This is the side plate of a 152 mm Mecanum wheel. Two identical plates face each other across a core and hold 16 rollers between them.

The core is 46 mm wide between its end faces. Each face is 56 mm in diameter, with a 39 mm spigot 1.3 mm high and four M4 threads on a 48 mm circle. The rollers' midpoints lie in the wheel's middle plane on a 135.5 mm circle. Their axes are at 45° to the wheel's, right-handed. Each roller turns on a 47 mm long tube, clamped end to end between the plates by an M3 screw.

At the motor's 4.5 N m peak the roller on the floor pushes 84 N along its axis, and one plate may have to take it all. It should not matter which of the core's threads the fitter lines a given screw hole up with. Four a robot, 200 a year.

Each roller end needs a face square to its axis, so the plate has 16 tabs bent inward by 45°. One blank does the whole job: laser-cut, bent, tumbled and blackened.

The material follows from the tab. It is 9 mm wide and 1.5 mm thick, and the screw sits 9 mm from the bend. With 84 N on one tab the stress at the bend is 84 × 9 / 3.4, about 225 MPa. The short neck between tab and disc is also twisted, and I estimate 310 MPa there. S355 steel bears both; 5052 aluminium sheet, at about 190 MPa, would stay bent.

The inside bend radius is 1.5 mm, equal to the thickness. A straight strip 0.8 mm long leads into each bend, which lies wholly outside the disc.

Four screw holes at 90° match exactly four roller spacings, so the tabs line up in any of the four positions. The 39.2 mm bore centres on the core's spigot. Eight 23 mm windows save mass and leave a 7 mm ring outside them.

The part in CadQuery (millimetres):

```python
"""Right hand plate.

z = 0 is the core's end face, 23 mm from the wheel's middle plane; z points outward, so the tabs bend toward -z.
"""

from math import cos, radians, sin, tan
import cadquery as cq

CLEAR = {2: 2.4, 3: 3.4, 4: 4.5, 5: 5.5}
WHEEL_R, ROLLERS, ROLLER_ANGLE = 76, 16, 45
ROLLER_R = 8.25
ROLLER_CIRCLE = WHEEL_R - ROLLER_R
AXLE_L = 47
RIM_T, RIM_R, RIM_BEND_R = 1.5, 61, 1.5
TAB_W, TAB_HOLE, TAB_RELIEF = 9, 3.3, 0.8
SPOKE_ROOT, SPOKE_TIP = -1, 4.5
RIM_WINDOWS, RIM_WINDOW_D, RIM_WINDOW_CIRCLE = 8, 23, 85
CORE_W = 46
CORE_SPIGOT = 39
RIM_SCREWS, RIM_PCD = 4, 48  # each of the four ways round lines the tabs up
TAB_HOLE_AT = AXLE_L / 2 * sin(radians(ROLLER_ANGLE))
TAB_RUN = (CORE_W / 2 - TAB_HOLE_AT) / sin(radians(ROLLER_ANGLE))
TAB_KNEE = TAB_HOLE_AT - TAB_RUN * cos(radians(ROLLER_ANGLE))
TAB_SETBACK = RIM_BEND_R * tan(radians(ROLLER_ANGLE / 2))


def make_rim():
    """The part of a wheel plate that stays flat: a disc with a spoke for each roller."""
    outer, root = ROLLER_CIRCLE + TAB_W / 2, TAB_KNEE - TAB_SETBACK - TAB_RELIEF
    spoke = (
        cq.Workplane("XY")
        .polyline([(RIM_R - 5, SPOKE_ROOT), (RIM_R, SPOKE_ROOT), (outer, SPOKE_TIP), (outer, root), (RIM_R - 5, root)])
        .close()
        .extrude(RIM_T)
    )
    rim = (
        cq.Workplane("XY")
        .circle(RIM_R)
        .circle(CORE_SPIGOT / 2 + 0.1)
        .polarArray(RIM_PCD / 2, 0, 360, RIM_SCREWS)
        .circle(CLEAR[4] / 2)
        .polarArray(RIM_WINDOW_CIRCLE / 2, 0, 360, RIM_WINDOWS)
        .circle(RIM_WINDOW_D / 2)
        .extrude(RIM_T)
    )
    for i in range(ROLLERS):
        rim = rim.union(spoke.rotate((0, 0, 0), (0, 0, 1), i * 360 / ROLLERS))
    return rim


def make_tab():
    """One tab of a wheel plate, bent square to its roller."""
    slant = cq.Vector(0, cos(radians(ROLLER_ANGLE)), -sin(radians(ROLLER_ANGLE)))
    knee = cq.Vector(ROLLER_CIRCLE, TAB_KNEE, 0)
    outward = cq.Vector(0, sin(radians(ROLLER_ANGLE)), cos(radians(ROLLER_ANGLE)))
    start = knee - cq.Vector(0, TAB_SETBACK, 0)

    # local y points toward -z here
    root = cq.Plane(origin=start + cq.Vector(0, 0, RIM_T / 2), xDir=(1, 0, 0), normal=(0, 1, 0))
    bend_axis = RIM_T / 2 + RIM_BEND_R
    bend = cq.Workplane(root).rect(TAB_W, RIM_T).revolve(ROLLER_ANGLE, (0, bend_axis), (-1, bend_axis))

    # the flat root spans the relief and runs on over the start of the bend
    flat_root = (
        cq.Workplane(root)
        .workplane(offset=-TAB_RELIEF)
        .rect(TAB_W, RIM_T)
        .extrude(TAB_RELIEF + RIM_T)
    )

    length = TAB_RUN - TAB_SETBACK
    flat = (
        cq.Workplane(cq.Plane(origin=knee + slant * TAB_RUN, xDir=slant, normal=outward))
        .moveTo(-length, -TAB_W / 2)
        .lineTo(0, -TAB_W / 2)
        .threePointArc((TAB_W / 2, 0), (0, TAB_W / 2))
        .lineTo(-length, TAB_W / 2)
        .close()
        .moveTo(0, 0)
        .circle(TAB_HOLE / 2)
        .extrude(RIM_T)
    )
    return bend.union(flat).union(flat_root)


tab = make_tab()
part = make_rim()
for i in range(ROLLERS):
    part = part.union(tab.rotate((0, 0, 0), (0, 0, 1), i * 360 / ROLLERS))

result = part
```
